A mower's rear roller turns on two short shafts, one fixed in each end disc. The disc is 9.5 mm thick with a 25.3 mm hole; measure outward from its outer face. A bought flange bearing with a 20 mm bore has its inner ring from 17 to 48 mm, and a bracket plate begins at 50 mm. The ring is held by two M6 grub screws, 120° apart, at 21.9 mm. The welded hood's width varies, so the shaft must allow about 2 mm of end play before it meets the ring. On rough ground each shaft carries 2 kN at the bearing's balls, 35 mm out, turning, in mud. The bearing must come off again after years of use. Two per mower make 2,000 a year.

The shaft turns under a steady load, so bending at the journal's shoulder sets the steel. The lever to the balls is about 20 mm: 2,000 × 20 = 40 N·m, or 51 MPa in 20 mm, and a little more at the grub screws' flats. S355 bar carries that without heat treatment and welds well to the disc.

It is turned in three steps. A 25 mm spigot fills the disc's hole and stands 8 mm out behind it, for welding. A 28 mm collar seats on the disc's outer face and ends 2 mm short of the bearing's ring. The 20 mm journal then runs 33 mm, through the whole ring, and stops 2 mm before the bracket.

Two flats, 1 mm deep and 10 mm long, are milled under the grub screws. The screws' burrs stay below the journal's surface, so the bearing still draws off. Their length also lets the screws bear fully wherever the end play settles.

The model, in CadQuery:

```python
"""Roller stub. z runs outward from the disc's inner face, so the brief's datum, the outer face, is at z = CHEEK."""

import cadquery as cq

PLATE = 6.35
CHEEK = 9.53
HALF = 675  # to the inside of each side plate
OUT = HALF + PLATE
ROLLER_HALF = 636
OVAL_H = 33.3
ROLLER_JOURNAL, GRUB_TURNS, GRUB_BACK, GRUB_FLAT = 20, (30, 150), 4.8, (1, 10)  # each grub screw bears on a flat: deep, long
FLOAT = 2

CAP_X = ROLLER_HALF - 5 - CHEEK
FLAT_AT = OUT - OVAL_H + GRUB_BACK - CAP_X


def roller_stub_blank():
    shoulder = OUT - OVAL_H - FLOAT - CAP_X
    end = OUT - 2 - CAP_X
    return (
        cq.Workplane("XY", origin=(0, 0, -8))
        .circle(25 / 2)
        .extrude(CHEEK + 8)
        .faces(">Z")
        .workplane()
        .circle(28 / 2)
        .extrude(shoulder - CHEEK)
        .faces(">Z")
        .workplane()
        .circle(ROLLER_JOURNAL / 2)
        .extrude(end - shoulder)
        .faces("<Z or >Z")
        .edges()
        .chamfer(1.0)
    )


depth, length = GRUB_FLAT
shaft = roller_stub_blank()
for turn in GRUB_TURNS:
    flat = (
        cq.Workplane("XY")
        .box(2 * depth, ROLLER_JOURNAL, length)
        .translate((ROLLER_JOURNAL / 2, 0, FLAT_AT))
        .rotate((0, 0, 0), (0, 0, 1), -turn)
    )
    shaft = shaft.cut(flat)

result = shaft
```
